We need the distance piece between the two ball bearings of a drone's rotor.

The bearings are 6001: bore 12 mm, outside 28 mm, width 8 mm. Counting from the lower bearing's upper face, the upper bearing starts at 18 mm. Inner rings are 17.1 mm across at the shoulder; outer rings begin at 17.7 mm. A 12 mm steel shaft runs through, and the housing round the gap is bored to 25 mm. An M5 screw in the shaft's end pulls the lower inner ring, your piece, the upper inner ring and the rotor's bell into one stack, with up to 5 kN. None of that force may pass through the balls, and the stack must not bend the shaft.

It turns with the shaft at up to 3,850 rpm in a sheltered housing. Quantity: six a drone, 18,000 a year.

All the clamping force has to go from inner ring to inner ring, so the piece is a plain sleeve, 18 mm long. Its outside is 16 mm. That lies within the inner rings' 17.1 mm shoulder and can't rub on the outer rings. The bore is 12.1 mm, which slides over the shaft and still keeps the sleeve nearly centred.

The wall has 86 mm² of section, so 5 kN presses it with 58 MPa. 6061-T6 yields near 276, so steel would only add weight.

What matters most is that the ends are parallel. A wedge-shaped sleeve would tilt the rings and bend the shaft as the screw tightens. It is therefore drilled, faced and parted from bar in a single chucking, and needs no second operation.

The part in FreeCAD (millimetres):

```python
"""Bearing spacer. Lets the shaft screw clamp both inner rings and the bell without loading the balls"""

import FreeCAD as App
import Part
from FreeCAD import Vector

BEARING_W = 8
BEARING_ZS = (44, 70)
BEARING_SPACER_D, BEARING_SPACER_BORE, BEARING_SPACER_L = 16, 12.1, BEARING_ZS[1] - BEARING_ZS[0] - BEARING_W

spacer = Part.makeCylinder(BEARING_SPACER_D / 2, BEARING_SPACER_L)
spacer = spacer.cut(Part.makeCylinder(BEARING_SPACER_BORE / 2, BEARING_SPACER_L))

result = spacer
Part.show(result)
```
